Six power switches on the underside of a motor drive board need a path for their heat into the aluminium plate below.
- Plate to board: 14 mm. Switches and an insulating gap pad together take 2 mm of this.
- Origin: on the plate, under the middle of a row of plug pins. The pins run along y and stick out about 2 mm under the board; they carry 48 V and must not be touched.
- The switches lie on both sides of the row, within x = ±9 and y = ±12.
- M3 threads in the plate: at (2.5, -15.25) and (2.5, 15.25). They are reached from above before the board goes on.
- The part must come off without disturbing the plate.
- 1500 a year.

The job is a short, solid metal path. Aluminium 6061 is enough: 12 mm of it under 18 x 24 mm has 0.012 / (167 x 0.000432) = 0.17 K/W, so 10 W costs less than 2 K. The pad resists more than that, and copper would gain little.

The body is 18 x 24 mm, the field of the switches, and 12 mm high, which leaves the 2 mm for switches and pad. A groove 4 mm wide and 2 mm deep runs along its top under the pins and keeps them in air.

The screws lie outside the switch field. So the block has an ear at each end, 6.5 mm long and only 4 mm thick, where M3 heads stay well below the board. The holes sit 2.5 mm off centre to meet the plate's threads.

It is milled from bar and tumbled. It stays uncoated, so that bare metal lies on metal.

The part in build123d (millimetres):

```python
"""Heat block. It leads the heat of the six power switches into the plate below; its groove clears the pins of the plug."""

import math
from dataclasses import dataclass
from build123d import *

CLEARANCE = {2.5: 2.9, 3: 3.4, 4: 4.5, 5: 5.5, 6: 6.6, 8: 9, 10: 11}
HEAD = {2.5: 4.5, 3: 5.5, 4: 7, 5: 8.5, 6: 10, 8: 13, 10: 16}  # ISO 4762
DRILL_POINT = 0.3  # of the diameter, at 118 degrees
HEAT_BLOCK = (18, 24, 12)
HEAT_EAR = (6.5, 4)
HEAT_GROOVE = (4, 2)
HEAT_SCREW_X = 2.5
HEAT_SCREW_Y = 15.25
STANDING = (Align.CENTER, Align.CENTER, Align.MIN)
DOWN = (0, 0, -1)


@dataclass
class Drilling:
    """A hole from its mouth along the drill. Depths are those of the full diameter."""

    at: tuple
    along: tuple
    d: float
    depth: float
    thread: float = 0
    pitch: float = 0
    thread_depth: float = 0
    countersink: float = 0
    counterbore: tuple = ()
    reamed: float = 0
    through: bool = False


def passage(mouth, along, size, depth, sunk=0):
    return Drilling(mouth, along, CLEARANCE[size], depth, counterbore=(math.ceil(HEAD[size] + 1), sunk) if sunk else (), through=True)


def drilled(holes):
    """What the drills, taps and reamers take away."""
    tools = []
    for hole in holes:
        wide, top = (hole.thread or hole.reamed or hole.d) / 2, hole.counterbore[1] if hole.counterbore else 0
        if hole.counterbore:
            profile = [(0, 0), (hole.counterbore[0] / 2, 0), (hole.counterbore[0] / 2, top), (wide, top)]
        elif hole.countersink:
            profile = [(0, 0), (hole.countersink / 2, 0), (wide, hole.countersink / 2 - wide)]
        else:
            profile = [(0, 0), (wide, 0)]
        if hole.through:
            profile += [(wide, hole.depth), (0, hole.depth)]
        else:
            profile += [(wide, hole.thread_depth), (hole.d / 2, hole.thread_depth)] if hole.thread_depth else []
            profile += [(hole.d / 2, hole.depth), (0, hole.depth + DRILL_POINT * hole.d)]
        tool = Solid.revolve(Face(Wire.make_polygon([(r, 0, z) for r, z in profile])), 360, Axis.Z)
        tools.append(Plane(hole.at, z_dir=hole.along).location * Rot(0, 0, 40) * tool)
    return tools


HEAT_SCREWS = [(HEAT_SCREW_X, -HEAT_SCREW_Y), (HEAT_SCREW_X, HEAT_SCREW_Y)]  # over the M3 threads in the plate


def heat_block_holes():
    return [passage((x, y, HEAT_EAR[1]), DOWN, 3, HEAT_EAR[1]) for x, y in HEAT_SCREWS]


length, width, height = HEAT_BLOCK
with BuildPart() as block:
    Box(*HEAT_BLOCK, align=STANDING)
    Box(length, width + 2 * HEAT_EAR[0], HEAT_EAR[1], align=STANDING)
    with Locations((0, 0, height - HEAT_GROOVE[1])):
        Box(HEAT_GROOVE[0], width, HEAT_GROOVE[1], align=STANDING, mode=Mode.SUBTRACT)
    add(drilled(heat_block_holes()), mode=Mode.SUBTRACT)

result = block.part
```
